- Carries one road wheel of a tracked vehicle on a swinging arm.
- Distances run outboard from the arm's outer face. The arm is 12 mm thick, with a 20.2 mm hole.
- The wheel turns on two 6204 bearings (20 × 47 × 14 mm) with outer faces at 32 and 134 mm. A loose spacer keeps their inner rings apart.
- A lip seal for a 28 mm shaft runs at 23 to 30 mm.
- A 3 mm washer and an M16 lock nut, 19.6 mm high, clamp the rings. The hub cap's inner face is at 160 mm.
- Landing off a kerb puts up to 7 kN on the wheel, centred at 86 mm.
- Mud and water reach everything inboard of the seal.
- Quantity: 360 a year.

The kerb load decides the steel. At the step to the first bearing, 7,000 N × 54 mm on a 20 mm section gives about 480 MPa. That calls for 42CrMo4, turned from bar on a centre and preheated before welding. In a sharp inside corner at that step, repeated landings would start a crack, so the corner has a radius of 0.8 mm, which the bearing's own 1 mm corner clears.

A 20 mm spigot locates the axle in the arm. Alone it would see 7,000 × 86 / 785 = 767 MPa, so the weld also has to run round the 28 mm collar, where the stress is about 280 MPa. That collar is the seal's track too, and its end at 32 mm is the bearing's shoulder.

The two seats are 19.98 mm, so the inner rings slide on. Between them the shaft is 0.6 mm thinner, and the inboard bearing passes that stretch freely. The second seat stops 2 mm short of the bearing's face, so the nut clamps the rings and not the shaft. The thread ends at 158 mm, 2 mm clear of the cap.

The part in CadQuery (millimetres):

```python
"""Stub axle."""

import cadquery as cq

EASY = 0.02  # the inner rings slide on a shaft that is this much under size (g6)
TRACK_X = 310
WHEEL_WIDE = 128
WHEEL_X = TRACK_X - WHEEL_WIDE / 2
WHEEL_BEARING = (20, 47, 14)  # 6204
WHEEL_JOURNAL = WHEEL_BEARING[0] - EASY
WHEEL_SPAN = (10, 112)
COLLAR_D = 28
STEP_R = 0.8  # in the inside corner between collar and first seat; the bearing's own corner is 1
NUT_WASHER = 3
ARM_X = 212
ARM_THICK = 12


def half_section(*corners):
    """Half of a turned piece, from corners (diameter, z) or (diameter, z, chamfer)."""
    points = [cq.Vector(d / 2, z) for d, z, *_ in corners]
    outline = []
    for i, (_, _, *size) in enumerate(corners):
        if size:
            for neighbour in (points[i - 1], points[(i + 1) % len(points)]):
                outline.append(points[i] + (neighbour - points[i]).normalized() * size[0])
        else:
            outline.append(points[i])
    return cq.Workplane("XZ").polyline(outline).close()


def bearing_end(start, span, washer=0):
    """Corners of an axle from its collar at start: two bearing seats, and the M16 thread for the nut that clamps rings and spacer."""
    d, wide, first = WHEEL_JOURNAL, WHEEL_BEARING[2], start + washer
    end = first + span[1] - span[0]
    return [(d, start), (d, first + wide + 1), (d - 0.6, first + wide + 2), (d - 0.6, end - wide - 2), (d, end - wide - 1), (d, end - 2, 0.5),
            *threaded_end(16, end - 2, 23 + NUT_WASHER)]


def threaded_end(d, start, long):
    relief, neck = {16: (4, 13), 12: (3.5, 9.4), 8: (2.5, 6.2)}[d]
    return [(neck, start), (neck, start + relief), (d, start + relief), (d, start + long, d / 12), (0, start + long)]


plate_x = ARM_X

start = WHEEL_X + WHEEL_SPAN[0] - plate_x - ARM_THICK
axle = (
    half_section((0, -ARM_THICK), (20, -ARM_THICK, 1), (20, 0), (COLLAR_D, 0), (COLLAR_D, start, 0.5), *bearing_end(start, WHEEL_SPAN))
    .revolve(360, (0, 0, 0), (0, 1, 0))
    .edges(cq.selectors.BoxSelector((-11, -11, start - 0.1), (11, 11, start + 0.1), boundingbox=True))
    .fillet(STEP_R)
)

result = axle
```
